- Carries a micro servo's torque from the last pinion to the user's horn and turns the position sensor. Heights from the servo's bottom face, mm.
- Bearings: 2×5×2.5 at z 17.4–19.9; 5×8×2 at z 25.65–27.65.
- Driving pinion, axis 5.8 away: 9 teeth, module 0.3, 25°, shift 0.3, full teeth z 22.15–24.0. Reduction 29:9.
- On the pinion's axis: a Ø9.1 wheel at z 24.0–25.15, a Ø8.5 wheel at z 20.15–20.85 and a Ø3.24 pinion ending at z 22.0.
- Horn above z 28.5: 25-tooth spline, 4.95 outside, M2 centre screw; tip no higher than z 31.8.
- Sensor at z 13.7–16.9, D-hole 1.6×1.2; it must follow without play.
- Torque 0.15 N m lasting, 0.44 N m at stall, with 44 N across the horn. Travel ±150°.
- 4,000 a year.

One piece avoids any joint between gear, horn and sensor. It is turned from 16MnCr5 bar in one holding. The 29-tooth gear is hobbed on it; the Ø5.6 collar above lies below the tooth roots at Ø7.98, so the hob runs clear.

At stall a tooth carries 0.44 N m / 3.94 mm = 112 N, which calls for a hardened gear. Only the length between the bearings is case-hardened, so the M2 thread stays soft.

The Ø9.1 wheel sets the neck: at Ø2.3 it clears the wheel by 5.8 − 4.55 − 1.15 = 0.1. Torsion there is 184 MPa, and 0.25 fillets ease both ends.

The upper seat is ground to 5.002 for a light press, the lower journal to 1.995 so that it slides in. The tail is 1.63 across for the 1.6 D-hole, tight in the plastic, so the sensor follows without play.

CAD program (CadQuery, mm):

```python
"""Output shaft."""

import cadquery as cq
from math import acos, cos, pi, radians, sin, tan

DECK_Z = 19.9
LEAD_IN, LEAD_ANGLE = 0.3, 30
FLARE = LEAD_IN * tan(radians(LEAD_ANGLE))  # by which the cone at the top of the upper bearing's seat narrows the radius
RISER_Z = 20.05
UPPER_BORE, UPPER_Z = 5.0, 25.65  # MR85, open
LOWER_BORE = 2.0  # MR52ZZ
SHIM_T = 0.1
MODULE = 0.3
FACE_GAP = 0.25  # between faces that pass each other: more than end play and tilt together
PINION_1_Z, PINION_1_WIDTH = RISER_Z + SHIM_T, 1.85
GEAR_TEETH, GEAR_SHIFT, GEAR_ANGLE, GEAR_TIP_D, GEAR_THINNING = 29, 0.045, 25, 9.32, 0.01
GEAR_Z, GEAR_WIDTH = PINION_1_Z + PINION_1_WIDTH + FACE_GAP, 1.5
ROOT_ROUND = 0.3 * MODULE
UPPER_GRIP = 0.002
SPLINE_D, SPLINE_ROOT_D, SPLINE_TEETH = 4.95, 4.4, 25  # 25T servo spline, with gaps of 90 degrees
SPLINE_Z0, SPLINE_Z1, SPLINE_CHAMFER = 28.4, 31.8, 0.45
RELIEF_D, RELIEF_Z = 4.1, 27.8
NECK_D, NECK_R, STEM_D = 2.3, 0.25, 2.5
COLLAR_D, COLLAR_T = 5.6, 0.25  # under the upper bearing
JOURNAL_PLAY = 0.005  # in the lower bearing
TAIL_D, TAIL_FLAT, TAIL_Z, FLAT_Z, TAIL_CHAMFER = 1.6, 0.4, 14.4, 17.0, 0.45  # for the potentiometer's D-hole, 1.6 x 1.2
TAIL_GRIP = 0.03  # the tail is tight in the plastic rotor, so the sensor follows without play
HORN_THREAD_D, HORN_THREAD_PITCH, HORN_SINK_D = 2.0, 0.4, 2.5  # M2 for the horn's screw
HORN_THREAD_L, HORN_DRILL_L = 3.8, 4.7


def level(z):
    return cq.Workplane("XY", origin=(0, 0, z))


def polar(r, angle):
    return (r * cos(angle), r * sin(angle))


def tooth_gaps():
    """All that surrounds the involute teeth with round roots, the first one on +X."""
    alpha, pitch = radians(GEAR_ANGLE), 2 * pi / GEAR_TEETH
    base, tip = MODULE * GEAR_TEETH / 2 * cos(alpha), GEAR_TIP_D / 2
    root = MODULE * (GEAR_TEETH - 2.5 + 2 * GEAR_SHIFT) / 2
    thickness = MODULE * (pi / 2 + 2 * GEAR_SHIFT * tan(alpha)) - GEAR_THINNING
    heel = root + ROOT_ROUND
    flank = (heel + tip) / 2

    def half(r):
        """Half the angle that a tooth takes up at that radius."""
        roll = acos(base / r)
        return thickness / (MODULE * GEAR_TEETH) + tan(alpha) - alpha - tan(roll) + roll

    gaps = level(GEAR_Z).circle(GEAR_TIP_D).moveTo(*polar(heel, -half(heel)))
    for middle in (k * pitch for k in range(GEAR_TEETH)):
        gaps = (
            gaps.threePointArc(polar(flank, middle - half(flank)), polar(tip, middle - half(tip)))
            .threePointArc(polar(tip, middle), polar(tip, middle + half(tip)))
            .threePointArc(polar(flank, middle + half(flank)), polar(heel, middle + half(heel)))
            .threePointArc(polar(root, middle + pitch / 2), polar(heel, middle + pitch - half(heel)))
        )
    return gaps.close().extrude(GEAR_WIDTH)


def spline_gaps():
    gap = (
        cq.Workplane("XY")
        .polyline([(0, 0), (0.28, -0.28), (0.5, 0), (0.28, 0.28)])
        .close()
        .extrude(SPLINE_Z1 - SPLINE_Z0)
        .val()
    )
    return (
        level(SPLINE_Z0)
        .polarArray(SPLINE_ROOT_D / 2, 0, 360, SPLINE_TEETH)
        .eachpoint(lambda loc: gap.moved(loc), True)
    )


gear_top, collar = GEAR_Z + GEAR_WIDTH, UPPER_Z - COLLAR_T
tail, journal, seat, rim = TAIL_D + TAIL_GRIP, LOWER_BORE - JOURNAL_PLAY, UPPER_BORE + UPPER_GRIP, GEAR_TIP_D + 0.1
steps = [(tail - 2 * TAIL_CHAMFER, TAIL_Z), (tail, TAIL_Z + TAIL_CHAMFER), (tail, FLAT_Z), (journal, FLAT_Z + LEAD_IN), (journal, DECK_Z),
         (STEM_D, DECK_Z), (STEM_D, GEAR_Z), (rim, GEAR_Z), (rim, gear_top),
         (NECK_D, gear_top), (NECK_D, collar), (COLLAR_D, collar), (COLLAR_D, UPPER_Z), (seat, UPPER_Z),
         (seat, RELIEF_Z - LEAD_IN), (seat - 2 * FLARE, RELIEF_Z), (RELIEF_D, RELIEF_Z), (RELIEF_D, SPLINE_Z0),
         (SPLINE_D, SPLINE_Z0), (SPLINE_D, SPLINE_Z1 - SPLINE_CHAMFER), (SPLINE_D - 2 * SPLINE_CHAMFER, SPLINE_Z1)]
shaft = (
    cq.Workplane("XZ")
    .polyline([(0, TAIL_Z), *[(d / 2, z) for d, z in steps], (0, SPLINE_Z1)])
    .close()
    .revolve(360, (0, 0, 0), (0, 1, 0))
    .edges()
    .filter(lambda e: e.geomType() == "CIRCLE"
            and NECK_D / 2 - 0.01 < e.radius() < STEM_D / 2 + 0.01
            and e.Center().z > DECK_Z + 0.01)
    .fillet(NECK_R)
)
flat = (
    level(TAIL_Z)
    .moveTo(TAIL_FLAT + TAIL_GRIP / 2, 0)
    .box(TAIL_D, 2 * TAIL_D, FLAT_Z - TAIL_Z, centered=(False, True, False))
)
shaft = shaft.cut(tooth_gaps()).cut(spline_gaps()).cut(flat)

top = level(SPLINE_Z1)
shaft = (
    shaft.copyWorkplane(top)
    .hole(HORN_THREAD_D - HORN_THREAD_PITCH, HORN_DRILL_L)
    .copyWorkplane(top)
    .cskHole(HORN_THREAD_D, HORN_SINK_D, 90, HORN_THREAD_L)
)

result = shaft
```
